Between the top of a compressor's cylinder and the steel valve plate above it we need a seal that holds 0.9 MPa. Sizes are from the cylinder's axis:

- bore 65 mm;
- valve plate 88 mm across, with ears of 11 mm radius at the screws;
- four M8 screws on a 100 mm circle, at 45 degrees to the plate's axes. They clamp the whole stack.

At top dead centre the piston stops 0.5 mm below the cylinder's top face. It must clear the valve plate by 0.7 to 1.5 mm, and any space left there costs output. The compressed air reaches about 200 °C, and the pressure pulses 18 times a second. Both faces are machined flat. Two cylinders per machine, so 800 a year.

Heat rules out paper, and the piston's clearance allows a thickness of 0.2 to 1.0 mm. I choose aluminium 1050, 0.4 mm thick, coated with a PTFE film that is good for 260 °C. The film fills the machining marks, and the metal creeps less under the screws than a soft sheet would. The piston then clears the plate by 0.9 mm, and the gasket adds only 1.4 cm³ of dead space.

The opening is 66 mm, 0.5 mm clear of the bore all round, so no edge hangs over the piston. The outline matches the valve plate: 88 mm across, with an ear at each screw. That leaves a sealing ring 11 mm wide. The screw holes are 9 mm, and 12.5 mm of metal lies between each and the bore.

The blanks are laser cut, which needs no tool, and then coated.

The part in CadQuery (millimetres):

```python
"""Lower gasket."""

import math

import cadquery as cq

BORE = 65
BOLT_R = 50
SEAT_R = 44
REED_T = 0.4
FOIL = REED_T  # this gasket's thickness, the same as that of the spring reeds in the compressor's valves


def eared(t, radius, ear=11, hole=9):
    """A round flange with an ear at each bolt."""
    ears = cq.Workplane("XY").polarArray(BOLT_R, 45, 360, 4).circle(ear).extrude(t)
    flange = cq.Workplane("XY").circle(radius).extrude(t).union(ears)
    flange = (
        flange.edges("|Z")
        .filter(
            lambda e: abs(math.hypot(e.Center().x, e.Center().y) - radius) < 0.01
            and abs(e.Center().y) > 0.01
        )
        .fillet(5)
    )
    holes = cq.Workplane("XY").polarArray(BOLT_R, 45, 360, 4).circle(hole / 2).extrude(t)
    return flange.cut(holes)


window = cq.Workplane("XY").circle(BORE / 2 + 0.5).extrude(FOIL)

result = eared(FOIL, SEAT_R).cut(window)
```
